The left end wall of a flail mower's housing. It carries one end of the rotor. Millimetres from the rotor's axis, x forward, z up.

- Bearing housing: 112 spigot, six M10 screws on a 136 circle.
- Skid, M12 bolts: (-276, -116), (187, -111), (327, -67), (325, -43).
- Ground roller's bracket, M12: pivot at (-99, -130), and a second bolt 74 from it at 127, 143.5 or 160 degrees.
- Front lid's hinge rod, 20 diameter: (202, 124).
- The housing's sheet meets the inner face. It runs level at z = 170 from x = 60 to -50, then slopes to (-276, 75) and drops to z = 24.
- Blade tips sweep a radius of 140 and must be covered.
- At the lowest cut the ground is at z = -170.
- A lost pair of blades shakes the bearing with about 2.2 kN at 3,000 rpm.

Everything at this end of the head hangs on one wall, so it is a single laser-cut S355 plate, 10 mm thick. The six housing screws thread straight into it with a full diameter of engagement, so they need no nuts inside, where the blades run.

The lower edge lies at z = -142, just outside the tips' circle and well above the ground. That would leave only 5.5 mm of steel under the roller's pivot hole, so a 44 mm disc bulges down round it and makes that 15.5 mm.

The top rises past the housing's sheet, which leaves a ledge to weld along. The rotor's opening is 112.4 mm, so the spigot centres the bearing. Skid and roller holes are 13 mm, and the hinge rod's is 20.6 mm so that the long rod can be slid in. Inside the tips' circle, which must be covered, the wall is cut only for the bearing housing and its six screws, and these fill their holes. Even an empty 7 mm hole at 105 mm from the axis would open the wall 35 mm inside that circle, and the blades could throw grit and small stones out through it.

The part in FreeCAD (millimetres):

```python
"""Left side."""

import math
import FreeCAD as App
import Part
from FreeCAD import Vector


def polar(radius, degrees, centre=(0, 0)):
    return centre[0] + radius * math.cos(math.radians(degrees)), centre[1] + radius * math.sin(math.radians(degrees))


def circle_of(count, diameter, first=0, centre=(0, 0)):
    """The holes of a bolt circle."""
    return [polar(diameter / 2, first + 360 * k / count, centre) for k in range(count)]


HEAD_SIDE_T = 10
HOOD_HINGE = (202, 124)
HINGE_ROD = 20
SIDE_LOW = [(-290, -5), (-284, -80), (-302, -128, 14), (-280, -142), (190, -142, 80), (345, -86, 30), (385, -20, 40), (385, 124, 8), (232, 138, 20), (202, 152, 26), (172, 146, 20)]
LEFT_TOP = [(95, 172, 30), (-20, 240, 30), (-120, 172, 30), (-290, 86, 10)]
SKID_PIVOT, SKID_ARCS, SKID_DROPS, SKID_HOLE = (-276, -116), [(605, 4.6), (605, 6.9), (463, 0.6)], (0, 6.6, 11.4), 13  # radius and angle of three bolts about the rear one; the skid's three settings
GROUND_PIVOT = (-99, -130)
GROUND_SET = (74, (127, 143.5, 160))
HOUSING_HOLES = circle_of(6, 136)
HOUSING_SPIGOT = (112, 704)


def rounded_path(points):
    """Closed lines through points; a point's third number is the radius of its corner."""
    places = [Vector(p[0], -HEAD_SIDE_T / 2, p[1]) for p in points]
    corners = []
    for k, p in enumerate(points):
        here = places[k]
        if len(p) > 2 and p[2]:
            u = (places[k - 1] - here).normalize()
            v = (places[(k + 1) % len(places)] - here).normalize()
            half = u.getAngle(v) / 2
            corners.append((here + u * (p[2] / math.tan(half)), here + (u + v).normalize() * (p[2] / math.sin(half) - p[2]), here + v * (p[2] / math.tan(half))))
        else:
            corners.append((here,))
    edges = []
    for a, b in zip(corners, corners[1:] + corners[:1]):
        if len(a) == 3:
            edges.append(Part.Arc(*a).toShape())
        if (a[-1] - b[0]).Length > 1e-6:
            edges.append(Part.LineSegment(a[-1], b[0]).toShape())
    return Part.Wire(edges)


def cylinders(diameter, points):
    """Round bars of one diameter through the thickness of the side."""
    return [Part.makeCylinder(diameter / 2, HEAD_SIDE_T, Vector(x, -HEAD_SIDE_T / 2, z), Vector(0, 1, 0)) for x, z in points]


def skid_holes(drops):
    return [SKID_PIVOT, *[polar(radius, angle + drop, SKID_PIVOT) for drop in drops for radius, angle in SKID_ARCS]]


SKID_BOLTS = skid_holes(SKID_DROPS[:1])

side = Part.Face(rounded_path(SIDE_LOW + LEFT_TOP)).extrude(Vector(0, HEAD_SIDE_T, 0))
side = side.fuse(cylinders(44, [GROUND_PIVOT])[0]).removeSplitter()  # behind the skid

holes = cylinders(HOUSING_SPIGOT[0] + 0.4, [(0, 0)])
holes += cylinders(10, HOUSING_HOLES)
holes += cylinders(HINGE_ROD + 0.6, [HOOD_HINGE])
holes += cylinders(SKID_HOLE, [*SKID_BOLTS, GROUND_PIVOT, *[polar(GROUND_SET[0], angle, GROUND_PIVOT) for angle in GROUND_SET[1]]])
side = side.cut(holes)

result = side
Part.show(result)
```
